On some pins of a lifting linkage only the outer of two places holds a link. Something must fill the inner place so that the link cannot slide along its pin.

- Pin: 20 mm diameter, and it turns in the link.
- Inner neighbour: a flat steel lug, whose hole has a countersink 20 mm across at its mouth.
- Outer neighbour: the link's eye, 36 mm across. It has a dry bush, 23 mm outside, set 0.5 mm below its face.
- Distance between lug and eye: 17.5 mm with the link in its middle position. The link may wander by 2 mm at most.
- Outside the eye: the pin's head, 0.5 mm away with the link in its middle position. A circlip holds the pin in the lug with 0.3 mm of end play.
- The next obstacle is 21 mm from the pin's axis.
- Load: only the light side push of the link, a few newtons.
- Three per vehicle, 150,000 a year, in dusty indoor air.

With almost no load, this is a plain length of steel tube. It is sawn, tumbled to break the edges, and zinc-plated. No turned or moulded part would do more, and at 150,000 a year the saw is the cheapest step.

The tube is 25 mm outside with a 2.3 mm wall, so its bore is 20.4 mm. It slips freely over the 20 mm pin and also covers the 20 mm countersink without dropping into it. The outside reaches past the 23 mm bush, so it touches the eye's steel and not the soft lining.

It is 16.5 mm long, sawn to ±0.2 mm. In the 17.5 mm space this leaves 1 mm, so the link is never clamped. But the link can also move 0.5 mm out to the pin's head, and the pin gives another 0.3 mm. The wander is 1 + 0.5 + 0.3 = 1.8 mm, and 2 mm with the shortest tube, which is just the limit. A 16 mm tube would let the link wander 1.5 + 0.5 + 0.3 = 2.3 mm, which is 0.3 mm too much.

CAD program (OpenSCAD, mm):

```openscad
// Pin spacer.

$fn = 96;

SPACER_L = 16.5;
SPACER_D = 25;
SPACER_WALL = 2.3;

eps = 0.01;

module tube(d, bore, z0, z1) {
    translate([0, 0, z0])
        difference() {
            cylinder(d = d, h = z1 - z0);
            translate([0, 0, -eps])
                cylinder(d = bore, h = z1 - z0 + 2 * eps);
        }
}

tube(SPACER_D, SPACER_D - 2 * SPACER_WALL, 0, SPACER_L);
```
